- Keeps dust and oil mist out of a motor's encoder space, between the rear housing and a screwed cap.
- Positions are from the motor's axis, y sideways and z up. Both faces are 58 mm high; their corners are cut back along a line through (17.5, 29), (20, 25.5) and (23, 13), likewise in all four.
- The housing's face has a 40 mm round opening, a cable bay from y −10 to 9.5 that reaches up to z 26.2, and four 6 mm screw pockets at (±16.6, ±22.4).
- The cap seats metal to metal beyond y ±23. Between, it is recessed by 0.8 mm.
- M3 cap screws at y ±24, z 0.
- Up to about 100 °C; opened seldom; 400 a year.

An O-ring can't follow a face with a bay and four pockets, so I use a flat gasket that covers them all. It is laser cut from 1 mm NBR sheet, with no die to pay for.

The cap's metal seats set the squeeze: 1 mm in a 0.8 mm recess is 20%, however hard the screws are tightened.

The outline follows the housing's, cut to 45.6 mm wide so that it stays inside the 46 mm recess. The 39 mm hole reaches 0.5 mm into the opening all round, so a small shift uncovers nothing. The cap screws pass through notches in the side edges and so lie outside the seal; 2.3 mm of rubber remains on the face there.

The narrowest land is about 1 mm, between a screw pocket and the cut-back corner. A leak there ends in the pocket, which doesn't open into the motor and has another 3.6 mm of rubber between it and the bay. Round the encoder space itself the narrowest land is the 2.3 mm beside each cap screw, then the 2.8 mm above the bay. That is where a leak test should look first.

The model, in FreeCAD:

```python
"""Cap gasket, drawn flat: its x is the motor's y, and its y the motor's z."""

import FreeCAD as App
import Part
from FreeCAD import Vector

MOTOR_W = 58
FACE = MOTOR_W / 2
WAIST = [(17.5, FACE), (20, 25.5, 1), (23, 13, 2.5), (28, 12.5, 1), (FACE, 11.5)]
ENCODER_ROOM_D = 40
GASKET_T = 1
GASKET_W = 46
CAP_SCREW_Y = 24


def outline(corners, thickness):
    """A plate through corners (u, v), or (u, v, radius) where one is rounded."""
    points = [Vector(c[0], c[1], 0) for c in corners]
    plate = Part.Face(Part.makePolygon(points + points[:1])).extrude(Vector(0, 0, thickness))
    for u, v, radius in (c for c in corners if len(c) == 3):
        middle = Vector(u, v, thickness / 2)
        edges = [e for e in plate.Edges if e.CenterOfMass.distanceToPoint(middle) < 1e-4]
        plate = plate.makeFillet(radius, edges)
    return plate


def flipped(corners, a=-1, b=1):
    return [(a * c[0], b * c[1], *c[2:]) for c in corners][::a * b]


def four_corners(corner):
    return corner + flipped(corner, 1, -1) + flipped(corner, -1, -1) + flipped(corner)


def cap_flange():
    return outline(four_corners(WAIST), GASKET_T)


width = GASKET_W - 0.4
gasket = cap_flange().common(
    Part.makeBox(width, MOTOR_W, GASKET_T, Vector(-width / 2, -MOTOR_W / 2, 0))
)
gasket = gasket.cut(Part.makeCylinder(ENCODER_ROOM_D / 2 - 0.5, GASKET_T + 2, Vector(0, 0, -1)))
for x in (-CAP_SCREW_Y, CAP_SCREW_Y):
    gasket = gasket.cut(Part.makeCylinder(1.7, GASKET_T + 2, Vector(x, 0, -1)))

result = gasket.removeSplitter()
Part.show(result)
```
